- One of two stub shafts on which a camera head tilts; this one passes the motor's torque to the head.
- Datum: outer face of the head's steel cheek; distances run outward.
- Cheek: 1.5 mm thick, hole 8.1 mm with flats 3.54 mm above and 3.14 mm below the axis. Free room inside it: 10 mm.
- Loose spacer sleeve: bore 12.2 mm, from 0.15 to 12.3 mm.
- Ball bearing: bore 12 mm, inner ring from 12.3 to 16.3 mm. The shaft enters it from outside and must stop against the ring.
- Belt wheel: from 17 mm, hub 5 mm long, bore 13.92 mm with one flat 5.96 mm above the axis.
- An outer cover leaves 27 mm.
- Loads: 112 N mm from the motor; 32 N sideways at the bearing when someone twists the head.
- 20,000 a year.

The diameters must grow outward, because the shaft enters from outside: 8 mm through the cheek, 12 in the bearing, 14 for the wheel. I turn it solid from free-cutting steel and blacken it.

The inner end, 6.5 mm long, has an M8 × 1 thread for a thin nut behind the cheek. Two unequal milled flats fit the hole with 0.04 mm of play each, so the shaft goes in only one way up. The nut clamps the cheek against the journal's shoulder and takes up that play. The side load bends the thread's core with 32 × 14.3/30 = 15 MPa.

The journal is 0.02 mm under 12 mm so that it slides through the bearing. The step to 14 mm meets the ring at 16.3 mm.

The wheel presses onto a knurled seat without backlash. The seat's one flat starts at 17 mm, so its end also stops the wheel. A circlip holds it from outside, and the shaft ends at 24.3 mm.

The part in FreeCAD (millimetres):

```python
"""Drive pivot."""

import FreeCAD as App
import Part
from FreeCAD import Vector

SHEET = 1.5
FRAME_T = 2.5
PINION_START = 6.5
WHEEL_FLANGE = 1
HUB_L = 5
SEAT_D = 14
SEAT_FLAT = 6
SEAT_GROOVE = 13.4
TILT_BEARING = (12, 18, 4, 19.5, 0.8)
JOURNAL_PLAY = 0.02
CLIP_SLOT = 1.1
CLIP_LAND = 1.2
LEG_X = 45.5
PIVOT_THREAD = 8
PIVOT_TAIL = 6.5
PIVOT_FLATS = (3.5, -3.1)
CHEEK_X = 31
SEAT_L = HUB_L + CLIP_SLOT + CLIP_LAND
LEG_OUT = LEG_X + FRAME_T
TILT_MOTOR_X = LEG_X - SHEET
TILT_WHEEL_X, CHEEK_OUT = TILT_MOTOR_X + PINION_START - WHEEL_FLANGE, CHEEK_X + SHEET
JOURNAL_L = LEG_OUT + TILT_BEARING[4] - CHEEK_OUT
PIVOT_SEAT = TILT_WHEEL_X - CHEEK_OUT


def turned(points):
    """A solid of revolution about z through (radius, height) points."""
    outline = [Vector(0, -r, z) for r, z in points]
    face = Part.Face(Part.makePolygon(outline + outline[:1]))
    return face.revolve(Vector(0, 0, 0), Vector(0, 0, 1), 360)


def flats(heights, low, high):
    """What is milled off a shaft to leave a flat at each of those y."""
    return [
        Part.makeBox(SEAT_D, 4, high - low, Vector(-SEAT_D / 2, y if y > 0 else y - 4, low))
        for y in heights
    ]


def seat_profile():
    """Radius and length from the shaft's end: chamfer and circlip groove."""
    r, groove = SEAT_D / 2, SEAT_GROOVE / 2
    return [(r - 0.3, 0), (r, 0.3), (r, CLIP_LAND), (groove, CLIP_LAND), (groove, CLIP_LAND + CLIP_SLOT), (r, CLIP_LAND + CLIP_SLOT)]


def pivot_profile():
    """Radius and length from the shoulder that bears on the cheek, outward."""
    thread, journal = PIVOT_THREAD / 2, (TILT_BEARING[0] - JOURNAL_PLAY) / 2
    seat = [(r, PIVOT_SEAT + SEAT_L - z) for r, z in seat_profile()[::-1]]
    return [(thread - 0.5, -PIVOT_TAIL), (thread, 0.5 - PIVOT_TAIL), (thread, 0), (journal - 0.2, 0), (journal, 0.2), (journal, JOURNAL_L),
            (SEAT_D / 2, JOURNAL_L), *seat]


profile = pivot_profile()
pivot = turned([(0, -PIVOT_TAIL), *profile, (0, profile[-1][1])])
pivot = pivot.cut(flats(PIVOT_FLATS, -PIVOT_TAIL, 0))
pivot = pivot.cut(flats([SEAT_FLAT], PIVOT_SEAT, profile[-1][1]))

result = pivot.removeSplitter()
Part.show(result)
```
